- Shuts a pressure vent in the floor under a 10 kV cubicle. If an arc strikes inside, it must give way at once and let the gas down into the cable pit, well before the cubicle's screwed 2 mm steel back does.
- Datum: the middle of the vent. The opening is 170 x 540 with 10 mm corner radii, in a 4 mm steel floor. It is closed from above.
- Room on the floor: 210 across and 630 along, between a gland plate, a carrier bar and an earth bar.
- In normal service it carries only its own weight, and keeps out damp and dust from the pit (IP54).
- Nobody steps on it.
- Three cubicles a station, so 600 a year.

This plate is meant to fail, so it is as weak as a tight lid may be: soft aluminium 1050-H14, 0.5 mm thick, cut flat from sheet. Aluminium also stands the pit's damp without a coating.

- **Thickness:** across the 170 mm span, with about 100 MPa of yield, it starts to bend for good at 2 × 100 × 0.5² / 170² = 0.0017 MPa, or 1.7 kPa. The pressure needed grows with the square of the thickness, so 2 mm of the same sheet would hold 16 times as much.
- **Lap, 10 mm all round (190 x 560 mm):** enough for a bed of sealant, yet little to hold on by. Once the sheet has sagged by about 36 mm, its long edges have been drawn in by 10 mm each and it folds through the opening. No screws hold it back.
- **Room:** 10 mm stay free on either side.
- **Corners:** 10 mm radius.

When it really opens under an arc remains to be tested.

The model, in CadQuery:

```python
"""Relief plate. Bedded in sealant over its opening; an arc's pressure folds it through, into the cable pit."""

import cadquery as cq

RELIEF = (170, 540)
RELIEF_LAP = 10
RELIEF_T = 0.5

result = (
    cq.Workplane("XY")
    .rect(*(size + 2 * RELIEF_LAP for size in RELIEF))
    .extrude(RELIEF_T)
    .edges("|Z")
    .fillet(10)
)
```
